- Closes the gear room at the rear of a robot's forearm and carries three motors.
- Datum: the axis of three concentric shafts. Each shaft has a 56-tooth wheel of module 2, and each motor a 24-tooth pinion.
- Motors: 11 kg, 126 mm square, spigot 110 x 4 mm, four M8 on 145 mm. Peak torque is 36 N m. Each must come off with its pinion, 52 mm across.
- Forearm: a flat rim, 284 mm wide, from 133 mm above the axis to 161 mm below, with y pointing down. It has ten M8 threads and two 10 mm dowels at (±125, −70) mm.
- The screws that hold the plate must not stand in the motors' way.
- Oil inside, water jets outside.
- 500 a year.

The wheels and pinions mesh at 2 x (56 + 24) / 2 = 80 mm, so each motor must stand on that circle. Places at (0, 80) and (±64, −48) mm do so, and leave 2 mm between the square flanges.

The plate is laser-cut from 15 mm aluminium to the rim's outline. That thickness gives the motor screws enough thread and lets the plate's own ten screws sink below the surface, some of them under the motors' edges.

Gear play depends on where the seats lie relative to the dowels. All of them are therefore cut in one set-up. One dowel has a round hole. The other has a slot, 12 mm long, that points at the first, so a small error in their spacing doesn't jam the plate.

Each seat is 110 mm across and 5 mm deep. Behind it a 70 mm hole lets the pinion pass, so a motor comes off complete.

Liquid sealant between rim and plate, and between plate and motors, keeps the oil in and the water out. Some of the motors' threads open into the gear room, so their screws go in with threadlocker, which seals them.

The model, in FreeCAD:

```python
"""Motor plate. The origin is where the shafts' axis meets the plane of the forearm's rim; y points down, and z toward the motors."""

import math
import FreeCAD as App
import Part
from FreeCAD import Vector


def centring(d):
    """The H7 seat of a motor's spigot, which sets its pinion's distance from the wheel; up to 200 across it is drawn at the spigot's size."""
    return d + (0.02 if d > 200 else 0)


CLEARANCE = {3: 3.4, 4: 4.5, 5: 5.5, 6: 6.6, 8: 9, 10: 11, 12: 13.5, 16: 17.5, 20: 22, 24: 26}
COUNTERBORE = {6: 11, 8: 15, 12: 20}


def polar(r, angle):
    return r * math.cos(math.radians(angle)), r * math.sin(math.radians(angle))


def circle_of(d, count, first=0):
    """The places on a bolt circle."""
    return tuple(polar(d / 2, first + 360 * k / count) for k in range(count))


def prism(points, height):
    """A prism on the XY plane within points (x, y, corner radius)."""
    corners = [Vector(x, y, 0) for x, y, radius in points]
    solid = Part.Face(Part.makePolygon(corners + corners[:1])).extrude(Vector(0, 0, height))
    for x, y, radius in points:
        middle = Vector(x, y, height / 2)
        solid = solid.makeFillet(radius, [e for e in solid.Edges if e.CenterOfMass.distanceToPoint(middle) < 0.01])
    return solid


def holes(face_z, spots, d, depth):
    """Drills that go down from a face at that height."""
    return [Part.makeCylinder(d / 2, depth, Vector(x, y, face_z - depth)) for x, y in spots]


def counterbored(face_z, spots, size, thick):
    """Holes for cap screws whose heads lie 1 below the face."""
    return holes(face_z, spots, CLEARANCE[size], thick) + holes(face_z, spots, COUNTERBORE[size], size + 1)


def slot_face(length, width, x, y):
    a, r = (length - width) / 2, width / 2
    return Part.Face(Part.Wire([
        Part.Arc(Vector(x - a, y + r, 0), Vector(x - a - r, y, 0), Vector(x - a, y - r, 0)).toShape(),
        Part.LineSegment(Vector(x - a, y - r, 0), Vector(x + a, y - r, 0)).toShape(),
        Part.Arc(Vector(x + a, y - r, 0), Vector(x + a + r, y, 0), Vector(x + a, y + r, 0)).toShape(),
        Part.LineSegment(Vector(x + a, y + r, 0), Vector(x - a, y + r, 0)).toShape(),
    ]))


SMALL_MOTOR_SPIGOT, SMALL_MOTOR_CIRCLE, SMALL_MOTOR_BOLT = 110, 145, 8
MOTOR_SPIGOT = 4
DOWEL_D = 10


def bore_out(solid, face_z, spot, steps, lead_in=1):
    """Machined seats (diameter, depth) in a face, each deeper and narrower than the last; the first has a lead-in."""
    x, y = spot
    first = steps[0][0]
    solid = solid.cut(Part.makeCone(first / 2, first / 2 + lead_in, lead_in, Vector(x, y, face_z - lead_in)))
    depth = lead_in
    for d, deeper in steps:
        solid = solid.cut(Part.makeCylinder(d / 2, deeper - depth, Vector(x, y, face_z - deeper)))
        depth = deeper
    return solid


def mirrored(half):
    return [*half, *((-x, *rest) for x, *rest in half[::-1])]


GEAR_ROOM_RIM = mirrored([(142, -133, 45), (142, 9, 80), (80, 161, 35)])
MOTOR_PLATE_T, MOTOR_PLATE_SPOTS = 15, mirrored([(30, -118), (90, -118), (128, -20), (100, 70), (28, 147)])
WRIST_MOTORS = {"A4": (0, 80), "A5": (64, -48), "A6": (-64, -48)}
PLATE_DOWELS = mirrored([(125, -70)])  # they set the three pinions' distance from their wheels
DOWEL_SLOT = 12  # the second sits in a slot of the plate that points at the first
MOTOR_BOLT_SPOTS = [(x + u, y + v) for x, y in WRIST_MOTORS.values() for u, v in circle_of(SMALL_MOTOR_CIRCLE, 4, 45)]
MOTOR_PLATE_BORES = [(centring(SMALL_MOTOR_SPIGOT), MOTOR_SPIGOT + 1), (70, MOTOR_PLATE_T)]

plate = prism(GEAR_ROOM_RIM, MOTOR_PLATE_T)
for spot in WRIST_MOTORS.values():
    plate = bore_out(plate, MOTOR_PLATE_T, spot, MOTOR_PLATE_BORES, 0.5)
plate = plate.cut([
    *counterbored(MOTOR_PLATE_T, MOTOR_PLATE_SPOTS, 8, MOTOR_PLATE_T),
    *holes(MOTOR_PLATE_T, MOTOR_BOLT_SPOTS, SMALL_MOTOR_BOLT, MOTOR_PLATE_T),  # tapped through, drawn at the thread's size
    *holes(MOTOR_PLATE_T, PLATE_DOWELS[:1], DOWEL_D, MOTOR_PLATE_T),
    slot_face(DOWEL_SLOT, DOWEL_D, *PLATE_DOWELS[1]).extrude(Vector(0, 0, MOTOR_PLATE_T)),
])

result = plate.removeSplitter()
Part.show(result)
```
